A hinged arm presses a ground claw into the soil to anchor an excavator. The arm is a box, and this part closes it on top.

Positions are along the arm from its hinge pin, with heights above the line between its two pins.
- Side walls: inner faces 178.2 mm apart. Their upper edges run straight at height 70 from 260 onward.
- Two lugs for the hydraulic cylinder, each 25.4 thick, stand on this part from 650 to 950, centred 59.7 mm either side of the middle. Their pin is at height 180.
- The cylinder pushes 191 kN, nearly along the arm.
- The claw's foot turns on a pin at 1,100. Its ears fold up inside the arm and reach back to 988 at this height.

It is a flat strip of 12.7 mm S355, cut by laser and welded between the walls, 178.2 wide to fill the gap.

It starts at 260, where the walls' edges become straight, so it needs no bend. It ends at 970. The folded foot comes back to 988, so 18 mm stays free; a plate run out to the pin would stop the foot from folding.

The cylinder's lugs stand on the plate, not on the walls. Only 17 mm of free plate lies between each lug's face and the wall next to it, so most of the push goes sideways into the walls over a short path. The push acts 110 mm above the plate and tips the lugs, which bends the plate most at their ends. That spot is still to be tested under load.

The model, in build123d:

```python
"""Claw top."""

import math
from build123d import *

T13 = 12.7
T16 = 15.88
BEAM_WIDE = 210
BEAM_INSIDE = BEAM_WIDE - 2 * T16
CLAW_LONG = 1100
CLAW_TOP = 70


def polar(radius, angle, about=(0, 0)):
    return about[0] + radius * math.cos(math.radians(angle)), about[1] + radius * math.sin(math.radians(angle))


def heading(a, b):
    return math.degrees(math.atan2(b[1] - a[1], b[0] - a[0]))


def inset(path, by):
    """The path moved to its left."""
    ways = [heading(a, b) for a, b in zip(path, path[1:])]
    turns = [(q - p + 180) % 360 - 180 for p, q in zip([ways[0], *ways], [*ways, ways[-1]])]
    return [polar(by / math.cos(math.radians(turn / 2)), way + turn / 2 + 90, point) for point, way, turn in zip(path, [ways[0], *ways], turns)]


def bends(path, radius):
    """The path with each corner as its arc's centre and radius, negative where it turns right."""
    radii = radius if isinstance(radius, (tuple, list)) else [radius] * len(path)
    arcs = []
    for a, b, c, r in zip(path, path[1:], path[2:], radii):
        r = math.copysign(r, (heading(b, c) - heading(a, b) + 180) % 360 - 180)
        arcs.append((*inset([a, b, c], r)[1], r))
    return [path[0], *arcs, path[-1]]


def backwards(arcs):
    return [(*a[:2], -a[2]) if len(a) > 2 else a for a in arcs[::-1]]


def belt(*wheels):
    """An outline laid anticlockwise round points (x, y) and circles (x, y, r); r is negative in a hollow."""
    wheels = [(*w, 0)[:3] for w in wheels]
    runs = []
    for a, b in zip(wheels, wheels[1:] + wheels[:1]):
        way = heading(a, b) - math.degrees(math.asin((b[2] - a[2]) / math.dist(a[:2], b[:2])))
        runs.append((polar(a[2], way - 90, a), polar(b[2], way - 90, b), way))
    with BuildSketch() as sketch:
        with BuildLine():
            for wheel, (_, arrive, way), (leave, end, _) in zip(wheels, runs[-1:] + runs, runs):
                if wheel[2]:
                    TangentArc(arrive, leave, tangent=polar(1, way))
                Line(leave, end)
        make_face()
    return Sketch([f if f.normal_at().Z > 0 else -f for f in sketch.faces()])


def strip(path, thick, radius=0):
    """The section of a bent plate: one face on the path with these radii, the metal to its left (thick < 0: to its right)."""
    arcs, far = bends(path, radius), inset(path, thick)
    return belt(*arcs, *backwards([far[0], *((x, y, r - thick) for x, y, r in arcs[1:-1]), far[-1]]))


def plate(sketch, thick, y=0, mode=Mode.ADD):
    """The sketch stood up in the XZ plane, this thick about y."""
    extrude(Plane.XZ.offset(-y) * sketch, thick / 2, both=True, mode=mode)


with BuildPart() as top:
    plate(strip([(260, CLAW_TOP), (CLAW_LONG - 130, CLAW_TOP)], -T13), BEAM_INSIDE)

result = top.part
```
